- Shuts both flaps of a fan's backdraft damper when the air stops.
- Datum: the middle of the 2 mm rod that both flaps swing on.
- Flaps: 1 mm holes, 20.3 mm from the rod on opposite sides and 3.3 mm either way along it; seen from the outlet with the rod upright, the right-hand hole is the lower one. The flap's sheet lies 2.7 to 3 mm to the room side of the rod's axis.
- Travel: each flap opens 80°, alone or together.
- Closing: with the rod level, weight pulls the upper flap open with 1.6 N·mm at 80°, while the lower one is already shut.
- Opening: 10 Pa of fan pressure must start the flaps; that is 1.85 N·mm on each.
- Steam and grease, for years. 60,000 a year.

The torque must be below 1.85 N·mm with the flaps shut, yet above 1.6 with one open, so it has to rise gently. That calls for many turns and a good preload.

I coil 0.3 mm stainless spring steel 301, which needs no coat, to have 19 turns of 3 mm mean diameter with both flaps shut, as the model shows it. Free, it has 18.5 turns of 3.08 mm, and its legs point almost the same way. The rate is 193,000 × 0.3⁴/(64 × 3 × 19) = 0.43 N·mm/rad. Wound up 180° with both flaps shut, it gives 1.35 N·mm, so they start at about 7 Pa. With one flap at 80° it gives 1.94 N·mm, 0.3 above the weight's pull. Friction and the bending of the legs have to fit in that margin, which needs a test.

The coil's 2.7 mm bore shrinks to about 2.6 mm when both flaps open, and still clears the rod. A 20 mm leg runs to each flap and ends in a hook through its hole, so the spring needs no other fixing.

The model, in CadQuery:

```python
"""Damper spring. Torsion spring, hooked through both leaves and drawn as it sits when they are shut, wound up by 180 degrees.
Free, it has half a turn less, and its legs point almost the same way: coiled as drawn, it would have no preload."""

from math import cos, degrees, radians, sin
import cadquery as cq

SEAT = 3.3
LEAF_R = 69
LEAF_DROP = 3
SHUT = round(degrees((SEAT - LEAF_DROP) / LEAF_R), 2)  # a shut leaf lands on its outer edge; its heel stays clear of the seat
SPRING_WIRE, SPRING_R, SPRING_TURNS, SPRING_PITCH = 0.3, 1.5, 19, 0.35
SPRING_LEG = 20
SPRING_HOOK_R = 0.6
SPRING_HOOK = 1.5
SPRING_LEAN = 3 + SHUT
SPRING_HALF = SPRING_PITCH * (SPRING_TURNS - SPRING_LEAN / 180) / 2


def polar(r, angle):
    return r * cos(radians(angle)), r * sin(radians(angle))


def leg_points(at, side):
    """Points along a leg and its hook, from the coils to the tip."""
    way, down = (cq.Vector(side * x, y, 0) for x, y in (polar(1, -SPRING_LEAN), polar(1, -SPRING_LEAN - 90)))
    leg_end = at + way * SPRING_LEG
    x, y = polar(SPRING_HOOK_R, 45)
    hook_middle = leg_end + way * x + down * (SPRING_HOOK_R - y)
    hook_end = leg_end + (way + down) * SPRING_HOOK_R
    return [at, leg_end, hook_middle, hook_end, hook_end + down * SPRING_HOOK]


def leg_edges(points):
    a, b, c, d, e = points
    return [cq.Edge.makeLine(a, b), cq.Edge.makeThreePointArc(b, c, d), cq.Edge.makeLine(d, e)]


def spring_path():
    """The wire's centre line: coils about z, legs toward x and -x, hooks toward -y."""
    coils = cq.Wire.makeHelix(SPRING_PITCH, 2 * SPRING_HALF, SPRING_R)
    coils = coils.moved(cq.Location(cq.Vector(0, 0, -SPRING_HALF), cq.Vector(0, 0, 1), SPRING_LEAN - 90))
    coil = coils.Edges()[0]
    first = leg_points(coil.startPoint(), -1)[::-1]
    last = leg_points(coil.endPoint(), 1)
    path = cq.Wire.assembleEdges([*leg_edges(first), coil, *leg_edges(last)])
    return path, first[0], first[1] - first[0]


path, tip, direction = spring_path()
result = (
    cq.Workplane(cq.Plane(origin=tip, normal=direction))
    .circle(SPRING_WIRE / 2)
    .sweep(path, transition="transformed")
)
```
